- One of two sliding jaws of a small electric gripper; ten a year.
- Datum: the underside of the guide plate that covers the jaws, and the gripper's mid-plane, where the shut jaws meet.
- The jaw slides 12 mm outward in a greased way, 22.08 mm wide and 12.04 mm deep below the datum. The guide plate is 3 mm thick with a 17 mm wide opening.
- An 8 mm thick wedge plate moves up and down in the middle of the way. Inside the jaw it reaches up to 13 mm deep and 4.5 mm above the datum; between the open jaws its tip rises to 12 mm above the datum. Its sloping slot moves the jaw by a 3 mm cross pin, 7 mm below the datum and, with the jaw shut, 4 mm from the mid-plane.
- A finger is screwed to the jaw's outer side, 7 mm from the mid-plane when shut, by two M4 screws 13 and 23 mm above the datum.
- The fingertip, 99 mm above the datum, grips with 50 N.

Gripping tries to tip the jaw: 50 N at the tip against the pin makes 5.3 N m. The slide is therefore 22 mm long in the direction of travel, which keeps the forces at its ends near 240 N. It is 22 mm wide and 11.96 mm high, with 0.08 mm of play each way. Above it a 16 mm wide, 7 mm thick tang passes through the guide plate and takes the finger's M4 threads.

The wedge needs a slot, 8.4 mm wide and 16 mm deep. It runs up into the tang, and its round end begins 1 mm above the wedge's highest point inside the jaw. This leaves two legs, 3.8 mm wide each, where the tang leaves the slide. There 50 N at 99 mm gives 80 MPa, so I choose steel C45, which also wears better than aluminium and holds the pin in a 2.98 mm press hole.

It is milled from a block, tumbled and blackened.

CAD program (build123d, mm):

```python
"""Jaw."""

from functools import cache
from build123d import *

DECK_Z = 755
WALL = 3
ARM_PLATE = (176, 290, 20)
J2_H = 295
UPPER_L = 230
ELBOW_OFFSET = 50
FORE_L = 270
J1, J2, J3, J5 = 104, 13, 45, 87
GRIPPER_END = 156
JAW_W, JAW_TANG, JAW_H, JAW_Y, JAW_END, JAW_PIN = 22, 16, 12, (4, 26), 184, (3, 8, 149)
WEDGE_T = 8
WEDGE_Z = (130, 158)
FINGER_T = 6
FINGER_Y = 11
PLAY = 0.1
FIT = 0.04
LEAD_IN = 0.5
PIN_PRESS = 0.02
PITCH = {2.5: 0.45, 3: 0.5, 4: 0.7, 5: 0.8, 6: 1, 8: 1.25}
CLEARANCE = {2.5: 2.9, 3: 3.4, 4: 4.5, 5: 5.5, 6: 6.6, 8: 9}
COUNTERBORE = {2.5: 5.2, 3: 6.2, 4: 7.8, 5: 9.5, 6: 11, 8: 15}
RIVET_NUT = {5: (7, 10.5, 6), 6: (9, 12, 7)}  # body, length as set, length of thread
SUNK = "ISO10642"
CUT = Mode.SUBTRACT
X, Y, Z = Vector(1, 0, 0), Vector(0, 1, 0), Vector(0, 0, 1)
HERE = Location()


def about(half, middle=0):
    return (middle - half, middle + half)


def facing(point, way):
    """A place whose z points along way."""
    return Plane(origin=point, x_dir=Y if abs(way.X) > 0.9 else X, z_dir=way).location


def rect(u, v, r=0):
    with BuildSketch(mode=Mode.PRIVATE) as sketch:
        with Locations((sum(u) / 2, sum(v) / 2)):
            Rectangle(abs(u[1] - u[0]), abs(v[1] - v[0]))
        if r:
            fillet(sketch.vertices(), r)
    return sketch.sketch


def discs(d, points=((0, 0),)):
    with BuildSketch(mode=Mode.PRIVATE) as sketch:
        with Locations(*points):
            Circle(d / 2)
    return sketch.sketch


def slots(w, travel, points, angle=0):
    with BuildSketch(mode=Mode.PRIVATE) as sketch:
        with Locations(*points):
            SlotCenterToCenter(travel, w, rotation=angle)
    return sketch.sketch


def prism(sketch, axis, span, mode=Mode.ADD):
    """Extrudes a sketch, drawn in (y, z), (x, z) or (x, y), over a span of the axis "x", "y" or "z"."""
    low, high = sorted(span)
    plane = {"x": Plane.YZ.offset(low), "y": Plane.XZ.offset(-high), "z": Plane.XY.offset(low)}[axis]
    return extrude(plane * sketch, high - low, dir=plane.z_dir, mode=mode)


def block(x, y, z, r=0, mode=Mode.ADD):
    return prism(rect(x, y, r), "z", z, mode)


def turned(profile, places=(HERE,), mode=Mode.ADD):
    """Revolves a closed profile of (diameter, z) about the z axis of each place."""
    solid = Solid.revolve(Face(Wire.make_polygon([(d / 2, 0, z) for d, z in profile])), 360, Axis.Z)
    return add([solid.moved(at) for at in places], mode=mode)


def bore(d, depth, at):
    """A seat with a lead-in, sunk from a place whose z points out of the metal."""
    turned([(0, 0), (d + 2 * LEAD_IN, 0), (d, -LEAD_IN), (d, -depth), (0, -depth)], [at], CUT)


def tapped(m, depth, places, blind=False):
    """A thread at its major diameter; a blind one ends in its core hole and the drill's point."""
    core, below = round(m - PITCH[m], 2), depth + 2 * PITCH[m]
    turned([(0, 0), (m, 0), (m, -depth), *([(core, -depth), (core, -below), (0, -below - 0.3 * core)] if blind else [(0, -depth)])], places, CUT)


def threads(m, depth, places):
    return [{"male": False, "d": m, "pitch": PITCH[m], "from": list(at.position), "to": list((at * Pos(0, 0, -depth)).position)} for at in places]


class Screws(list):
    """The seats of a set of like screws; each seat's z points to the head. grip: from the seat to where the thread begins."""

    def __init__(self, kind, m, length, grip, points, way=Z, frames=(HERE,)):
        super().__init__(frame * facing(point, way) for frame in frames for point in points)
        self.kind, self.m, self.length, self.grip = kind, m, length, grip
        self.name = f"{kind} M{m}x{length}"
        self.depth = length - grip + 1.5 * PITCH[m]

    def seats(self, at, part, down=0):
        """The seats that fall on a piece which stands at at, in its own coordinates."""
        box, own = part.bounding_box(optimal=False), [at.inverse() * seat * Pos(0, 0, -down) for seat in self]
        return [seat for seat in own if all(low - 1 <= v <= high + 1 for low, v, high in zip(box.min, seat.position, box.max))]

    def clear(self, piece, at=HERE, sunk=0):
        """Clearance holes, countersunk for such heads, or counterbored to the depth sunk."""
        d, head = CLEARANCE[self.m], 2.24 * self.m
        mouth = [(0, sunk), (COUNTERBORE[self.m], sunk), (COUNTERBORE[self.m], 0), (d, 0)] if sunk else [(0, 0), (d, 0)]
        if self.kind == SUNK:
            mouth = [(0, 0), (head, 0), (d, (d - head) / 2)]
        turned([*mouth, (d, -self.grip), (0, -self.grip)], [seat * Pos(0, 0, self.grip) for seat in self.seats(at, piece.part, self.grip)], CUT)

    def tap(self, piece, at=HERE, through=0):
        """Tapped holes: blind, or through a wall of that thickness."""
        tapped(self.m, through or self.depth, self.seats(at, piece.part, self.grip), blind=not through)

    def rivet(self, piece, at, wall):
        """Holes for flush rivet nuts, in a wall too thin to tap."""
        for seat in self.seats(at, piece.part, self.grip):
            bore(RIVET_NUT[self.m][0], wall, seat)

    def sleeve(self, piece, at, down):
        """Holes through a box tube; the wall at the depth down lets in a spacer, so that the screw can't crush the tube."""
        self.clear(piece, at)
        turned([(0, 0), (COUNTERBORE[self.m], 0), (COUNTERBORE[self.m], -WALL), (0, -WALL)], self.seats(at, piece.part, down), CUT)

    def below(self, down):
        return [seat * Pos(0, 0, -down) for seat in self]

    def threads(self, at, part, through=0):
        return threads(self.m, through or self.depth, self.seats(at, part, self.grip))


HALF_TURN = Rot(0, 0, 180)
BOTH = (HERE, HALF_TURN)
BASE = Pos(0, 0, DECK_Z + ARM_PLATE[2])
SHOULDER = BASE * Rot(0, 0, J1 - 90) * Pos(0, 0, J2_H)
UPPER = SHOULDER * Rot(0, J2, 0)
ELBOW = UPPER * Pos(0, 0, UPPER_L) * Rot(0, J3, 0)
FORE = ELBOW * Pos(-ELBOW_OFFSET, 0, 0)
WRIST = FORE * Pos(0, 0, FORE_L) * Rot(0, J5, 0)
JAWS = [WRIST * turn for turn in BOTH]


def at_y(points, y):
    return [(u, y, v) for u, v in points]


FINGER_SCREWS = Screws(SUNK, 4, 12, FINGER_T, at_y([(0, 169), (0, 179)], FINGER_Y + FINGER_T), Y, JAWS)
JAW_Z, JAW_SLOT_END = GRIPPER_END - JAW_H, JAW_Y[1] - 6


@cache
def make_jaw():
    """It slides in the body's hard anodised way. Way, guide, pin and wedge are greased at assembly with lithium grease, NLGI 2 with MoS2.
    The guide plate's underside is at z = 156 and the gripper's mid-plane at y = 0; the jaw is drawn 4 mm open."""
    pin_d, pin_y, pin_z = JAW_PIN
    with BuildPart() as jaw:
        block(about(JAW_W / 2), JAW_Y, (JAW_Z, GRIPPER_END - FIT))
        block(about(JAW_TANG / 2), (JAW_Y[0], FINGER_Y), (JAW_Z, JAW_END))
        prism(slots(WEDGE_T + 4 * PLAY, 2 * (WEDGE_Z[1] + 3.5 - JAW_Z), [(0, JAW_Z)], 90), "y", (0, JAW_SLOT_END), CUT)
        prism(discs(pin_d - PIN_PRESS, [(pin_y, pin_z)]), "x", about(JAW_W / 2), CUT)
        FINGER_SCREWS.tap(jaw, JAWS[0], FINGER_Y - JAW_Y[0])
    return jaw.part


result = make_jaw()
```
